Each finger of a small robot gripper is swung by a driven link, from 5° to 50° off the gripper's axis. Taking the fixed 2 mm pivot pin as origin and the link's length as y, a fingertip 6 mm wide hinges at y = 40 mm, and a drive nut, also 6 mm wide and moving along the gripper's axis, takes a 2 mm pin at 8 mm radius on the −x side. The body leaves a slot 14 mm wide for the link, and a plastic guard behind it is located by a nose of 15.9 × 7.4 mm, from y = 15 to 31. The fingertip pushes with 40 N across the link and 108 N along it; 3,000 a year.

The link works as a bell crank, so arm and lever are one piece, milled from 7075-T6 with reamed pin holes. It is 13.8 mm wide, to run in the 14 mm slot, and 3 mm thick along the arm.

The lever stands at 208° from the x axis. Over the stroke it then swings from 23° on one side of square to 22° on the other, so its effective length never drops more than 8%.

Both the arm's end and the lever are forked with 6.1 mm slots, which carry fingertip and nut centrally. The pivot hole is 2.05 mm and turns on its pin; the other holes are 2 mm and grip theirs.

A 16 × 7.5 mm window takes the guard's nose and makes the weakest section. There, 40 N at 25 mm bends two strips, 6.3 mm wide together, with 106 MPa. The 108 N adds 6 MPa, which leaves a factor of about 4 to yield.

The part in CadQuery (millimetres):

```python
"""Outer link. Pivots about z, and runs along y. The outer link has a knuckle, the lever for the nut and a window for its guard."""

import math
import cadquery as cq

EDGE_BREAK = 0.3
LINK_WIDE = 13.8
LINK_LONG = 40
LINK_THICK = 3
LINK_EYE = 5.5
LINK_KNUCKLE = 10
PIN_D = 2
PIN_PLAY = 0.05
FORK_WIDE = 6.1
FORK_DEEP = 7
LEVER, LEVER_ANGLE = 8, 28
WINDOW = (15, 31, 7.5)  # from, to, wide


def polar(r, degrees):
    return r * math.cos(math.radians(degrees)), r * math.sin(math.radians(degrees))


def lead_in(d):
    """The chamfer of a hole whose mouth is z = 0."""
    r = d / 2 + EDGE_BREAK
    return cq.Workplane("XZ").polyline([(0, 0), (r, 0), (0, -r)]).close().revolve(360, (0, 0), (0, 1))


def rod(d, *places):
    return cq.Workplane("XY", origin=(0, 0, -LINK_WIDE)).pushPoints(places).circle(d / 2).extrude(2 * LINK_WIDE)


def inner_corner(edge):
    """Whether an upright edge is where the web or the lever meets a round."""
    at = edge.Center()
    on_lever = abs(math.hypot(at.x, at.y) - LINK_KNUCKLE / 2) < 1e-3 and at.x < -LINK_THICK / 2 - 0.1
    on_web = abs(abs(at.x) - LINK_THICK / 2) < 1e-3 and 0 < at.y < LINK_LONG
    return on_lever or on_web


LEVER_PIN = polar(LEVER, 180 + LEVER_ANGLE)

link = (
    cq.Workplane("XY", origin=(0, 0, -LINK_WIDE / 2))
    .moveTo(0, LINK_LONG / 2)
    .rect(LINK_THICK, LINK_LONG)
    .extrude(LINK_WIDE)
    .moveTo(0, LINK_LONG)
    .circle(LINK_EYE / 2)
    .extrude(LINK_WIDE)
    .moveTo(0, 0)
    .circle(LINK_KNUCKLE / 2)
    .extrude(LINK_WIDE)
    .moveTo(LEVER_PIN[0] / 2, LEVER_PIN[1] / 2)
    .slot2D(LEVER + LINK_EYE, LINK_EYE, LEVER_ANGLE)
    .extrude(LINK_WIDE)
    .edges("|Z")
    .filter(inner_corner)
    .fillet(2.2)
)

fork = cq.Workplane("XY").box(2 * LINK_EYE, 2 * FORK_DEEP, FORK_WIDE).translate((0, LINK_LONG, 0))
link = link.cut(fork)

link = link.cut(rod(PIN_D + PIN_PLAY, (0, 0)))
link = link.cut(rod(PIN_D, (0, LINK_LONG), LEVER_PIN))
for x, y in ((0, 0), (0, LINK_LONG), LEVER_PIN):
    link = link.cut(lead_in(PIN_D).translate((x, y, LINK_WIDE / 2)))
for x, y in ((0, 0), (0, LINK_LONG)):
    link = link.cut(lead_in(PIN_D).mirror("XY").translate((x, y, -LINK_WIDE / 2)))

lever_gap = (
    cq.Workplane("XY")
    .box(2 * LEVER - LINK_EYE / 2, 2 * LEVER, FORK_WIDE)
    .translate((-(2 * LEVER + LINK_EYE / 2) / 2, 0, 0))
)
window = (
    cq.Workplane("XY")
    .box(2 * LINK_THICK, WINDOW[1] - WINDOW[0], WINDOW[2])
    .edges("|X")
    .fillet(1.7)
    .translate((0, (WINDOW[0] + WINDOW[1]) / 2, 0))
)

result = link.cut(lever_gap).cut(window)
```
